Design the floating front shell of a round robot vacuum. It moves back 4 mm and yaws 1 degree to trip switches. Heights are from the floor; plan from the robot's centre.
- Inside it: a body of radius 166.5 up to 78, then a deck edge of radius 155.6 up to 82, then top plates of radius 156 up to 84.5.
- Glides at radius 161 to 164, top at 80.4, carry it.
- Four ribs on the body, 42 and 86 to each side, stop it; they are cut to suit its inner face.
- Two strips are screwed on from below, top face at 17.3. Their holes lie on radius 171.6 about a point 1 ahead, 38 and 78 degrees each side of straight ahead.
- Camera pane in front: 60 x 18, centred at 49. Wall sensor on the right: 14 x 9, 33 ahead, at 48.
- The rear shell starts 7 behind the centre.
- A 20 mm sill must pass under the nose.
- Knock: 100 N from ahead. Outer radius at most 195. 50,000 a year.

The knock sets the wall. Midway between the inner ribs, 84 apart, 100 N gives 100 x 84 / 4 = 2,100 N mm. Beside the camera window 40 mm of wall height is left; at 3 mm thick its section modulus is 60 mm³, so the stress is 35 MPa at most, before the top flange helps. PC-ABS stands that and is tough.

The outside radius is 176 about a point 1 ahead. A flange turns in at the top and slides on the glides with 0.1 play. Its lip stays clear of the deck's edge and the top plates through the 4 mm travel: in front it ends 156.6 from the centre, 0.6 from the plates. The ends stop 4 ahead of the centre, 11 from the rear shell, and are bevelled at the top.

The lower edge is at 17.3 and steps up to 22.5 across the nose, for the sill. Four bosses, ribbed to the wall, take the strips' screws. Each has a flat 0.5 deep on its inner side. Left round, the two front ones would all but touch the body at the end of the travel: 0.01 would be left, and moulding scatter is larger. In a yaw of 1 degree the bumper swings about one strip's tab, 147 ahead and 55 to the side, and a round rear boss on the other side would run 0.1 into the body. The flats leave 0.5 at the end of the travel and 0.37 in the yaw, so that the ribs land first and the yaw is free. Beside the pilot hole's mouth, where the tapered boss is thinnest, 1.15 of wall is left.

It is injection moulded, with slides for the two windows and four lifters, one for the space between each boss and the flange, which the core can't leave downward.

The model, in CadQuery:

```python
"""Bumper."""

import math
import cadquery as cq

DRAFT = 0.6  # degrees, on moulded faces over 3 high
THICK = 3
PILOT = 2.1
BOSS = 5.6
PILOT_DEPTH = 7.2


def polar(r, angle, about=(0, 0)):
    return about[0] + r * math.cos(math.radians(angle)), about[1] + r * math.sin(math.radians(angle))


def bearing_to(a, b):
    return math.degrees(math.atan2(b[1] - a[1], b[0] - a[0]))


SKIRT_Z = 17.5
DECK_Z = 82
TOP_Z = 84.5
BUMPER_TO_X = -4
BUMPER_R = 176
BUMPER_X = -1
BUMPER_Z = SKIRT_Z - 0.2
BUMPER_SCREWS = [polar(171.6, 180 + a, (BUMPER_X, 0)) for a in (-78, -38, 38, 78)]
BUMPER_BOSS_Z = 27
BOSS_FLAT = 0.5  # depth of the flat on each boss's inner side, which keeps it off the body
FLANGE_Z = 80.5
WINDOW, WINDOW_Z, WALL_EYE_ANGLE, WALL_EYE_Z = (60, 18), 49, 101, 48
NOSE_Z = 22.5
NOSE_Y = 77


def turned(points):
    """A profile of (radius, z) revolved about the bumper's axis."""
    return (
        cq.Workplane("XZ", origin=(BUMPER_X, 0, 0))
        .polyline(points)
        .close()
        .revolve(360, (0, 0, 0), (0, 1, 0))
    )


def bumper_ends():
    return (
        cq.Workplane("XY", origin=(0, 0, BUMPER_Z - 1))
        .center((BUMPER_TO_X - 200) / 2, 0)
        .rect(BUMPER_TO_X + 200, 400)
        .extrude(TOP_Z - BUMPER_Z + 2, taper=DRAFT)
    )


def bumper_room():
    return turned([
        (0, BUMPER_Z - 1),
        (BUMPER_R - THICK, BUMPER_Z - 1),
        (BUMPER_R - THICK - 1, FLANGE_Z - 1),
        (BUMPER_R - THICK - 2, FLANGE_Z),
        (0, FLANGE_Z),
    ])


def front_window():
    """For the camera and line laser"""
    return cq.Workplane("XY").box(16, *WINDOW).edges("|X").fillet(6).translate((-174, 0, WINDOW_Z))


def wall_window():
    """For the wall sensor"""
    x = polar(BUMPER_R - 1.5, WALL_EYE_ANGLE)[0]
    return cq.Workplane("XY").box(14, 17, 9).edges("|Y").fillet(3).translate((x, 171.5, WALL_EYE_Z))


def under_nose():
    """All that lies under the bumper's lower edge, which steps up in front"""
    edge = [(200, BUMPER_Z), (NOSE_Y, BUMPER_Z), (NOSE_Y - 7, NOSE_Z)]
    return (
        cq.Workplane("YZ", origin=(-220, 0, 0))
        .polyline([(200, -20), *edge, *((-y, z) for y, z in edge[::-1]), (-200, -20)])
        .close()
        .extrude(260)
    )


def screw_boss():
    """A boss about the z axis, narrowing downward, with its outer side (+x) squared to run into the skin"""
    r = BOSS / 2
    lean = (BUMPER_BOSS_Z - BUMPER_Z) * math.tan(math.radians(DRAFT))
    inner = (
        cq.Workplane("YZ")
        .polyline([(0, BUMPER_Z), (r - lean, BUMPER_Z), (r, BUMPER_BOSS_Z), (0, BUMPER_BOSS_Z)])
        .close()
        .revolve(180, (0, 0, 0), (0, 1, 0))
    )
    outer = (
        cq.Workplane("YZ")
        .polyline([(lean - r, BUMPER_Z), (r - lean, BUMPER_Z), (r, BUMPER_BOSS_Z), (-r, BUMPER_BOSS_Z)])
        .close()
        .extrude(r)
    )
    flat = (
        cq.Workplane("XZ")
        .polyline([
            (-BOSS, BUMPER_Z),
            (BOSS_FLAT - r + lean, BUMPER_Z),
            (BOSS_FLAT - r, BUMPER_BOSS_Z),
            (-BOSS, BUMPER_BOSS_Z),
        ])
        .close()
        .extrude(BOSS, both=True)
    )
    return inner.union(outer).cut(flat)


skin = [(159.6, BUMPER_Z), (BUMPER_R, BUMPER_Z), (BUMPER_R - 1, 82.3), (164.5, 83.8), (159.6, 81.8)]
bevel = (
    cq.Workplane("XZ")
    .polyline([(BUMPER_TO_X - 6, TOP_Z), (BUMPER_TO_X, DECK_Z), (BUMPER_TO_X, TOP_Z)])
    .close()
    .extrude(BUMPER_R, both=True)
)

part = (
    turned(skin)
    .edges("%CIRCLE")
    .filter(lambda e: e.Center().z > 82)
    .fillet(3)
    .cut(bumper_room())
    .intersect(bumper_ends())
    .cut(front_window())
    .cut(wall_window())
    .cut(under_nose())
    .cut(bevel)  # the ends are bevelled
)

boss = screw_boss()
for screw in BUMPER_SCREWS:
    turn = bearing_to((BUMPER_X, 0), screw)
    part = part.union(boss.rotate((0, 0, 0), (0, 0, 1), turn).translate((*screw, 0)))

pilots = (
    cq.Workplane("XY", origin=(0, 0, BUMPER_Z))
    .pushPoints(BUMPER_SCREWS)
    .circle(PILOT / 2)
    .extrude(PILOT_DEPTH)
)

result = part.cut(pilots)
```
